Caked fertilizer bridges over the hopper's outlet. An upright rod, turned by the spreading disc below, carries three cross spikes to break it up. Please design the rod.

Heights are from the disc's top face. On the disc stands a socket with a 20.2 bore, 42 high, with an M6 cross bolt at 29. A bolt head in the bottom of the bore is 5.3 high. The rod passes the hopper floor, whose top is at 107, in a loose plastic bush with a 20.5 bore; the bush's collar ends at 112. The spikes are 10 mm bars, 102 long, centred on the rod at 132, 192 and 252.

If a lump jams a spike, the disc motor gives up to 52 N·m. The rod must lift out upwards for cleaning. It is always in fertilizer. 300 a year.

Socket and bush settle the diameter: 20 mm bar, 0.2 mm under the one and 0.5 mm under the other. With no shoulder anywhere, it can be sawn to length, cross-drilled and drawn straight up. It is stainless 1.4418, quenched and tempered to a yield of at least 700 MPa (QT900), which resists fertilizer about as well as 304.

The rod is 260 mm long, from 12 to 272 mm above the disc. The lower end stays 6.7 mm clear of the bolt head, so the M6 cross bolt sets its height. The top ends 20 mm above the last spike's centre.

Three 10.2 mm holes take the spikes, which are then welded with a filler that matches the steel. Each hole is turned 60 degrees from the one below, so the six spike ends sweep past evenly instead of striking together.

At 52 N·m the solid bar sees 33 MPa in torsion. The weak case is a lump that holds one end of the top spike, 51 mm out. It pushes sideways with 1.0 kN, 210 mm above the socket, which gives about 270 MPa in bending. The lowest spike's hole, 120 mm below the push, is worse: if the weld carries nothing, the bar sees about 530 MPa there. 304 yields at about 200 MPa, so a rod of it would bend in a jam. 1.4418 yields at 1.3 times the worst of these stresses, so the rod stays straight. The spikes' designer is asked for the same steel, as the push gives about 430 MPa at their roots. The cross bolt's hole is 6.6 mm.

The model, in CadQuery:

```python
"""Agitator rod. Z = 0 is its lower end, 12 mm above the disc's top face.

AGITATOR_Z, AGITATOR_PIN_Z and SPIKE_Z are heights on the machine, where that face is at 533.
"""

import cadquery as cq

CLEAR = {6: 6.6, 8: 9, 10: 11, 12: 13.5, 16: 17.5}
AGITATOR_D = 20  # bar of stainless 1.4418, QT900
AGITATOR_L = 260
SPIKE_Z = (665, 725, 785)
AGITATOR_Z, AGITATOR_PIN_Z = 545, 562
SPIKE_HOLE = 10.2


def bore(d, z, angle=0):
    """A cutter across the rod at height z, turned about the rod's axis from Y."""
    return (
        cq.Workplane("XZ", origin=(0, 0, z))
        .circle(d / 2)
        .extrude(20, both=True)
        .rotate((0, 0, 0), (0, 0, 1), angle)
    )


rod = cq.Workplane("XY").circle(AGITATOR_D / 2).extrude(AGITATOR_L)
rod = rod.cut(bore(CLEAR[6], AGITATOR_PIN_Z - AGITATOR_Z))
for k, z in enumerate(SPIKE_Z):
    rod = rod.cut(bore(SPIKE_HOLE, z - AGITATOR_Z, 60 * k))

result = rod
```
